Some users launch their 45 kg unmanned aircraft from a catapult. The cradle's hooks pull on four studs that stand out from the sides of the fuselage.

Requirements, measured outward from the fuselage skin:
- The hook needs a neck of 10 mm diameter, 5 mm long, under a head of 14 mm diameter.
- The skin is 2 mm plastic with a 6.6 mm hole. Behind it sits an M6 threaded insert, 8 mm long, whose outer face lies 2.3 mm below the skin's surface. Along the fuselage the skin is nearly straight there, but from top to bottom it is curved outward, with a radius of about 170 mm at the front studs and 100 mm at the rear ones.
- Launch at 5 g puts 550 N on each stud, along the fuselage.
- The skin must not be crushed or dented.
- Users without a catapult may take the studs out, with simple tools.
- Outdoor use in rain.
- 480 a year.

Everything here is round about one axis, so I turn it from 6061 bar, thread first and then the head, and anodise it against weather.

The hook pulls 5.5 mm out from the skin, so 550 N tilts the stud with 3 N·m. A 22 mm flange, 3 mm thick, bears on the skin round the hole. With its edge 11 mm from the axis, the tilt adds only about 275 N of tension in the M6 thread. But the flange is flat and the skin is curved. On the bare skin it would touch only along a strip ahead of and behind the hole, and its upper and lower edges would stand off by 0.35 mm at the front studs and 0.6 mm at the rear ones. Clamped like that, it could dent the plastic. So each flange is bedded in epoxy filler when it is first fitted, with its underside and thread waxed so that the stud still comes out. It is turned in only until it touches, and the filler is left to set. Then the stud is taken out, the wax is cleaned from thread and insert, and the stud is tightened on its bed. That way the plastic is loaded over the whole ring.

The thread is 10 mm long. Less the 2.3 mm to the insert, 7.7 mm engage, nearly the insert's full length. The head is 3 mm thick with a chamfered rim.

For a tool I drill a 3 mm hole across the neck. A plain bar turns the stud, and the head needs no socket or flats.

The stud must stay tight. If it shakes loose and the flange no longer bears, 550 N acts 7.8 mm from the insert and bends the thread with 4.3 N·m. That is about 400 N/mm² in its core, and 6061-T6 yields at about 275. A drop of low-strength threadlocker on the thread's end, clear of the plastic skin, holds it and still lets the bar turn it out. It is renewed each time the stud goes back in. Filler and threadlocker are added at fitting, so the model below shows the stud alone.

CAD program (CadQuery, mm):

```python
"""Catapult stud. At fitting, its flange is bedded in filler and its thread gets low-strength threadlocker."""

import cadquery as cq

STUD_EYE = 5.5

result = (
    cq.Workplane("XZ")
    .polyline([(0, -10), (2.4, -10), (3, -9.4), (3, 0), (11, 0), (11, 2), (10, 3), (5, 3), (5, 8), (7, 8), (7, 10), (6, 11), (0, 11)])
    .close()
    .revolve(360, (0, 0), (0, 1))
)
eye = cq.Workplane("YZ", origin=(0, 0, STUD_EYE)).circle(3 / 2).extrude(6, both=True)  # for a tommy bar
result = result.cut(eye)
```
